A fan head is swept round a cone by this crank, which joins a turning shaft to a fixed pivot. The two axes must meet at one point, 18° apart, or the linkage binds. From that point, the shaft's shoulder lies 109 mm away. Beyond it the shaft is 10 mm round with flats 7 mm apart for 3.7 mm, and its end takes an M4 screw with a 12 mm washer. On the other axis an acetal bush, 11.1 mm outside with a 15 mm flange on the far side, is to be pressed in; its seat too starts 109 mm from the point and is 4 mm long. The crank turns six times a minute with up to 1.5 N m, and a push on the head loads the pivot with 100 N toward or away from the shaft. Indoor air; 100,000 a year.

For both axes to pass through one point, each hole must sit in a flat that is square to its own axis. One bend of 18° does that. With the point 109 mm away, each hole lies 109 × tan 9° = 17.3 mm from the bend.

The crank is a 4 mm strap of S235, stamped and bent in a progressive die and zinc plated. The 4 mm matches the bush's seat. A width of 22 mm leaves 5.5 mm of steel on each side of the 11 mm bush hole. The 8 mm bend radius leaves about 10 mm of flat between the bend and either hole, so bending does not pull them out of shape.

The 100 N load passes 5.4 mm from the shaft hole's centre. That is 0.54 N m, or about 14 MPa of bending beside the hole, where the flats leave 14.9 mm of the width. The shaft hole is 10.1 mm with flats 7.1 mm apart, which carries the torque by shape. The ends are rounded.

CAD program (FreeCAD, mm):

```python
"""Crank. The origin is on the shaft's axis, at its shoulder; the two axes meet at Z = +109."""

from math import cos, radians, sin, tan

import FreeCAD as App
import Part
from FreeCAD import Vector

PLAY = 0.2
OUT_D = 10
OUT_FLATS = 7
TILT = 18
CRANK_REACH = 109
STRAP_T = 4
STRAP_BEND = 8
CRANK_W = 22
BUSH_HOLE = 11
CRANK_LEG = CRANK_REACH * tan(radians(TILT / 2))


def polar(r, angle):
    return r * cos(radians(angle)), r * sin(radians(angle))


def side_point(x, z):
    return Vector(x, -CRANK_W / 2, z)


def on_bend(r, angle):
    x, z = polar(r, angle)
    return side_point(bend_x + x, STRAP_BEND + z)


reach = CRANK_LEG + CRANK_W / 2
bend_x = -CRANK_LEG + STRAP_BEND * tan(radians(TILT / 2))
outer_bend = STRAP_BEND + STRAP_T

tip_x, tip_z = polar(reach, 180 - TILT)
tip_x -= CRANK_LEG
thick_x, thick_z = polar(STRAP_T, 270 - TILT)

# bent strap, seen from the side
p1 = side_point(CRANK_W / 2, 0)
p2 = side_point(bend_x, 0)
p3 = on_bend(STRAP_BEND, 270 - TILT)
p4 = side_point(tip_x, tip_z)
p5 = side_point(tip_x + thick_x, tip_z + thick_z)
p6 = on_bend(outer_bend, 270 - TILT)
p7 = side_point(bend_x, -STRAP_T)
p8 = side_point(CRANK_W / 2, -STRAP_T)
outline = Part.Wire([
    Part.LineSegment(p1, p2).toShape(),
    Part.Arc(p2, on_bend(STRAP_BEND, 270 - TILT / 2), p3).toShape(),
    Part.LineSegment(p3, p4).toShape(),
    Part.LineSegment(p4, p5).toShape(),
    Part.LineSegment(p5, p6).toShape(),
    Part.Arc(p6, on_bend(outer_bend, 270 - TILT / 2), p7).toShape(),
    Part.LineSegment(p7, p8).toShape(),
    Part.LineSegment(p8, p1).toShape(),
])
p = Part.Face(outline).extrude(Vector(0, CRANK_W, 0))

# rounded ends
p = p.makeFillet(CRANK_W / 2 - 1, [e for e in p.Edges if abs(e.Length - STRAP_T) < 1e-3])

# double-D hole for the output shaft
flats = OUT_FLATS + PLAY / 2
shaft = Part.makeCylinder((OUT_D + PLAY / 2) / 2, STRAP_T, Vector(0, 0, -STRAP_T)).common(
    Part.makeBox(2 * OUT_D, flats, 4 * STRAP_T, Vector(-OUT_D, -flats / 2, -2 * STRAP_T))
)

# bush hole, square to the tilted leg
bush_x, bush_z = polar(CRANK_LEG, 180 - TILT)
bush_axis = Vector(sin(radians(TILT)), 0, cos(radians(TILT)))
bush = Part.makeCylinder(
    BUSH_HOLE / 2,
    4 * STRAP_T,
    Vector(bush_x - CRANK_LEG, 0, bush_z) - bush_axis * (2 * STRAP_T),
    bush_axis,
)

result = p.cut(shaft).cut(bush)
Part.show(result)
```
